We need the spindle that sets a ball launcher's elevation by hand. It lies in a die-cast bracket. Distances run rearward from the outer face of the bracket's front wall at the spindle's height; this face leans back by 1° toward the top.

- Front wall: 0 to 4.4 mm, hole 8.1.
- Rear wall: 54.3 to 59.0 mm, hole 6.1. Behind it a 9 mm washer on an M4 screw retains the spindle.
- Between the walls a steel nut, M8 x 1.25 and 20.4 long, travels from one wall to the other.
- In front sits a hand knob with a D-shaped bore, 16.6 deep. At its floor, 18.4 mm ahead of the datum, the bore is 12.8 across with its flat 4.4 from the axis. An M4 screw through the floor reaches 7 mm into the spindle.

The nut pulls rearward with up to 230 N and forward with 85 N. The setting must stay when the knob is let go, and end play must be under 0.4 mm. Indoor use, 2,000 a year.

One piece of 12.7 mm free-cutting bar does it all, turned and then blackened. The bar's full diameter forms the front 18.2 mm: it fills the knob's bore and its rear face is the collar that takes the 230 N on the front wall. A flat 2 mm deep drives the knob. It stops 1 mm short of the collar's face, so that a full ring bears.

Behind the collar the bar is turned to 8 mm and, between the walls, threaded M8. The lead angle is 3.2°; with a friction of 0.15 the friction angle is over 8°, so the load cannot turn the screw.

The tail is a 6 mm journal that ends just past the rear wall. The washer therefore clamps on the journal, not on the wall, and leaves about 0.24 mm of end play where the collar's lower edge meets the leaning wall. Its M4 screw sees 85 N / 8.8 mm² = 10 MPa. Both ends have M4 threads 9 mm deep.

The end play needs both this length and close tolerances. Die-cast faces 59 mm apart commonly vary by ±0.25 mm. With a journal 0.1 mm shorter, the play of 0.14 mm can vanish, and the washer then clamps on the wall and locks the spindle; or it can grow to 0.39 mm, with nothing left for the spindle's own tolerance. Even 0.24 mm doesn't cover that spread. Collar face to journal end is therefore held to ±0.05 mm, and the bracket's designer is asked to hold the two outer faces to ±0.1 mm, a precision tolerance for die casting, and to keep them free of paint. Then 0.09 to 0.39 mm remain, under the 0.4 mm allowed.

The model, in CadQuery:

```python
"""Tilt screw: z runs rearward from its front end, 18.4 ahead of the front wall's outer face.

The bracket's and the nut's places are counted rearward from the pivot on which the launcher tilts.
"""

import math
import cadquery as cq

BASE_Z, BASE_H, BASE_WALL = 7, 20, 2.3
STANDOFF_L = 50
HOUSING_Z = BASE_Z + BASE_H
HOUSING_H = STANDOFF_L - BASE_WALL
TILT_UP = 30
BRACKET_Z = HOUSING_Z + HOUSING_H
BRACKET_FRONT = -70
TILT_SCREW_Z = 101
TONGUE = 12.7
POST_ARM = 38
LINK_L = 52
TILT_KNOB_Y = -71
TILT_KNOB_H = 22
KNOB_RECESS, KNOB_WALL = 3, 2.4
DRAFT = 1  # upright walls lean so that they leave the mould
COARSE = {2.5: 0.45, 3: 0.5, 4: 0.7, 5: 0.8, 6: 1, 8: 1.25}


def lean(height, draft=DRAFT):
    """How far a drafted wall leans in over that height."""
    return height * math.tan(math.radians(draft))


def nut_reach(tilt):
    """How far the tilt nut stands ahead of the pivot."""
    a = math.radians(tilt)
    return math.sqrt(LINK_L**2 - (POST_ARM * math.cos(a)) ** 2) - POST_ARM * math.sin(a)


CHANNEL_BACK = -nut_reach(TILT_UP) + TONGUE / 2


def turned(profile):
    """A half section of (radius, z) points revolved about z."""
    return cq.Workplane("XZ").polyline(profile).close().revolve(360, (0, 0, 0), (0, 1, 0))


def tapped(d, depth):
    """The cutter for a blind tapped hole that runs up from the origin."""
    r, core, deep = d / 2, (d - COARSE[d]) / 2, depth + 3 * COARSE[d]
    return turned([(0, -0.4), (r, -0.4), (r, depth), (core, depth), (core, deep), (0, deep + 0.6 * core)])


SCREW_H = TILT_SCREW_Z - BRACKET_Z
BRACKET_FACE, WALL_BACK = BRACKET_FRONT + 0.3 + lean(SCREW_H), -10.2  # the two faces that hold the screw endwise
TILT_END = TILT_KNOB_Y - TILT_KNOB_H + KNOB_RECESS + KNOB_WALL
BAR, FLAT, SIZE, JOURNAL, SMALL = 12.7, 2, 8, 6, 4  # flat: its depth; small: the screws in both ends
COLLAR = BRACKET_FACE - 0.15 - TILT_END
SHOULDER = CHANNEL_BACK - 0.3 - TILT_END
END = WALL_BACK + 0.2 - TILT_END  # collar's face to end: within 0.05 either way, for the end play
SHAFT_PLAY, END_THREAD, COLLAR_LAND = 0.04, 9, 1

r, m, j = BAR / 2, (SIZE - SHAFT_PLAY) / 2, (JOURNAL - SHAFT_PLAY) / 2
shaft = turned([
    (0, 0), (r - 0.5, 0), (r, 0.5), (r, COLLAR), (m, COLLAR),
    (m, SHOULDER - m + j + 0.2), (j + 0.2, SHOULDER), (j, SHOULDER),
    (j, END - 0.2), (j - 0.2, END), (0, END),
])
flat = (
    cq.Workplane("XY", origin=(r - FLAT, 0, -1))
    .box(BAR, 2 * BAR, COLLAR - COLLAR_LAND + 1, centered=(False, True, False))
)
thread = tapped(SMALL, END_THREAD)

result = (
    shaft.cut(flat)
    .cut(thread)
    .cut(thread.rotate((0, 0, 0), (1, 0, 0), 180).translate((0, 0, END)))
)
```
